- Seals the air inlet between a robot vacuum's fixed frame and its removable dust bin, against about 2 kPa.
- Datum: centre of the frame's opening, in mm.
- Frame: a flat ABS face, with an opening 106 wide and 11 high. Around it lie 7 of free flat face at each side, 6.5 below and 10 above. This part stays on the frame.
- Bin: an upright wall with a matching opening, whose lower edge is 0.3 deeper. Above the opening only 5 of plain wall remain before a joint.
- The bin moves square to both faces. Latched, the gap is 3.0 to 3.2; while it is pushed home, it shrinks to 2.2.
- The seal must push the bin back against its latch, with little force on the hand.
- Emptied daily; dust. 100,000 a year.

The bin closes straight onto the frame, so a flat ring that is only squeezed will do, and nothing wipes along it. I cut it from soft, fine-celled foam and bond it to the frame.

Thickness follows from the gap. At 4 mm the foam is squeezed by 20 to 25 % when the bin is latched, which seals and takes up the latch's play. At the end of the push it is down to 2.2 mm, or 45 %, which soft foam still allows.

The ring is 4 mm wide. The bin's 5 mm of wall above its opening sets this limit and leaves 1 mm for misplacement. At the lower edge 3.7 mm still bear. The cut-out is 106 × 11 mm, like the frame's opening, so the foam does not narrow the air's way. The outside is then 114 × 19 mm, with 1 mm corners.

The model, in CadQuery:

```python
"""Inlet gasket."""

import cadquery as cq

ROLLER_Z = 20
OUTLET_Z = (7, 18)
DUCT_HALF = 53
GASKET_W, GASKET_T = 4, 4  # the latched bin squeezes the gasket's thickness by 20 to 25 %
INLET_Z = [ROLLER_Z + z for z in OUTLET_Z]
height = INLET_Z[1] - INLET_Z[0]

opening = (
    cq.Workplane("XY")
    .rect(2 * DUCT_HALF, height)
    .extrude(GASKET_T)
    .edges("|Z")
    .fillet(1)
)

foam = (
    cq.Workplane("XY")
    .rect(2 * (DUCT_HALF + GASKET_W), height + 2 * GASKET_W)
    .extrude(GASKET_T)
    .edges("|Z")
    .fillet(1)
    .cut(opening)
)

result = foam
```
